- Top plate of a six-rotor drone's centre frame: it closes the arm clamps and carries avionics and cover. 500 a year.
- Datum: frame centre; arms at 0°, 60°, and so on.
- Below, at radii 78 and 135 on each arm: half clamps with M4 bolts 21.5 mm and 3.1 mm pegs 7 mm to either side.
- M3 screws enter from above at radius 90 on each arm; at radius 72.5 on 30°, 90°, and so on; at (±28, ±98), (±37.5, -130), (±114, ±62) and (±45, 116).
- M4 screws with 7.6 mm heads pass down at x ±95.8 and ±109.8, y ±43.5 and ±78.5.
- A 126 mm round board lifts out through the middle.
- Grommets for 8 mm holes at (±26, 117).
- Room: polygon (±149, ±26), (±124, ±51), (±117, ±97), (±98, ±115), (±44, ±146).
- Each arm pushes its outer clamp up with 1,060 N.

The plate is a hole pattern that must agree with six arms, so I cut it flat in one laser set-up from 2 mm aluminium 6061-T6. No bend can then shift the pattern.

The M4 bolts pass 4.5 mm holes right above each clamp's ends, so the 1,060 N goes from there into the bolt heads without a long span of plate. The peg holes are 3.6 mm for 3.1 mm pegs, which lets each half clamp centre itself on its tube.

A 2 mm sheet is too thin for a useful M3 thread. All 24 M3 places get 4.2 mm holes for self-clinching nuts instead.

The middle is open by 130 mm, 2 mm clear of the board all round. Sixteen 8 mm holes pass the M4 heads. Six 28 mm windows between the clamps save weight. The outline stays inside the given polygon, and its corners are rounded by 5 mm.

CAD program (CadQuery, mm):

```python
"""Upper plate."""

import math
import cadquery as cq

ARMS = 6
ARM_Z = 490                     # arm plane above the floor; heights of body, hinge and pod count from it
M4_CLEAR = 4.5
CLINCH_HOLE = 4.2
FACE_R = 155                    # the six faces that the arms leave
FACE_HALF, FACE_NOSE = 28, 37   # along such a face: to the cheek, to the nose
CHEEK, WAIST = (123, 100), (130, 54)
CANOPY_SCREWS = [(s * x, y) for x, y in ((37.5, -130), (114, -62), (114, 62), (45, 116)) for s in (1, -1)]
PLATE_T, PLATE_GAP, PLATE_INSET = 2, 45, 9.5        # the clamps alone set the gap, so the plates follow them as they open and close
LOWER_T = 3                                         # the lower plate takes the legs: 2.6 kN each in the hardest landing
PLATE_BOTTOM = -PLATE_GAP / 2 - LOWER_T
PLATE_WINDOW, PLATE_WINDOW_R = 28, 110
CLAMP_R = (78, 135)
CLAMP_PITCH = 43
CLAMP_PEG_Y = 7
CLAMP_PEG_HOLE = 3.6
INDEX_R = 90
BAY_R = 65
ACCESS_D = 8
DECK_POST_R, DECK_TONGUE_POST = 72.5, (28, 98)
SMALL_GROMMET_HOLE = 8
AERIAL_WAYS = [(s * 26, 117) for s in (1, -1)]      # through both plates and the shell
SKID_X = 264
SKID_Z = 15
SPLAY = 19.5
STRUT_Y = 61
SOCKET_S = (ARM_Z + PLATE_BOTTOM - SKID_Z) / math.cos(math.radians(SPLAY))
SOCKET_X = SKID_X - SOCKET_S * math.sin(math.radians(SPLAY))
SOCKET_SCREWS = [(x, y) for x in (-9, 5) for y in (-17.5, 17.5)]


def polar(r, degrees, side=0.0):
    """The point r out along a direction, and side to the left of it."""
    c, s = math.cos(math.radians(degrees)), math.sin(math.radians(degrees))
    return (r * c - side * s, r * s + side * c)


def on_circle(d, count=4, start=45):
    return [polar(d / 2, start + 360 * k / count) for k in range(count)]


def inset(points, by):
    """An anticlockwise polygon with its sides moved in; by is one figure, or one for each side."""
    by = by if isinstance(by, list) else [by] * len(points)
    lines = []
    for (x0, y0), (x1, y1), d in zip(points, points[1:] + points[:1], by):
        length = math.hypot(x1 - x0, y1 - y0)
        a, b = (y0 - y1) / length, (x1 - x0) / length
        lines.append((a, b, a * x0 + b * y0 + d))
    return [((c * e - f * b) / (a * e - d * b), (a * f - d * c) / (a * e - d * b)) for (a, b, c), (d, e, f) in zip(lines[-1:] + lines, lines)]


def oblong(x0, x1, y0, y1):
    return [(x0, y0), (x1, y0), (x1, y1), (x0, y1)]


def body_outline():
    """The plan of the canopy, anticlockwise from the right end of the nose."""
    front = [polar(FACE_R, -60, -FACE_NOSE), polar(FACE_R, -60, FACE_HALF), (CHEEK[0], -CHEEK[1]), (WAIST[0], -WAIST[1]), (FACE_R, -FACE_HALF)]
    right = front + [(x, -y) for x, y in reversed(front)]
    return right + [(-x, y) for x, y in reversed(right)]


def nose_and_rest(nose, rest):
    return [rest] * (len(body_outline()) - 1) + [nose]


def clamp_points():
    return [polar(r, 60 * k, s * CLAMP_PITCH / 2) for k in range(ARMS) for r in CLAMP_R for s in (1, -1)]


def socket_points():
    return [(s * (SOCKET_X + x), s * (y0 + y)) for s in (1, -1) for y0 in (-STRUT_Y, STRUT_Y) for x, y in SOCKET_SCREWS]


def deck_points():
    x, y = DECK_TONGUE_POST
    return on_circle(2 * DECK_POST_R, ARMS, 30) + oblong(-x, x, -y, y)


def index_points():
    return on_circle(2 * INDEX_R, ARMS, 0)


def peg_points():
    return [polar(r, 60 * k, s * CLAMP_PEG_Y) for k in range(ARMS) for r in CLAMP_R for s in (1, -1)]


windows = (
    cq.Workplane("XY")
    .polarArray(PLATE_WINDOW_R, 0, 360, ARMS)
    .rect(PLATE_WINDOW, PLATE_WINDOW)
    .extrude(PLATE_T)
    .edges("|Z")
    .fillet(8)
)

plate = (
    cq.Workplane("XY")
    .polyline(inset(body_outline(), nose_and_rest(PLATE_INSET + 3, PLATE_INSET)))
    .close()
    .extrude(PLATE_T)
    .edges("|Z")
    .fillet(5)
    .cut(windows)
    .faces(">Z")
    .workplane(origin=(0, 0, 0))
    .pushPoints(peg_points())
    .hole(CLAMP_PEG_HOLE)
    .pushPoints(AERIAL_WAYS)
    .hole(SMALL_GROMMET_HOLE)
    .pushPoints([(0, 0)])
    .hole(2 * BAY_R)
    .pushPoints(clamp_points())
    .hole(M4_CLEAR)
    .pushPoints(socket_points())
    .hole(ACCESS_D)
    .pushPoints(CANOPY_SCREWS + deck_points() + index_points())
    .hole(CLINCH_HOLE)
)

result = plate
```
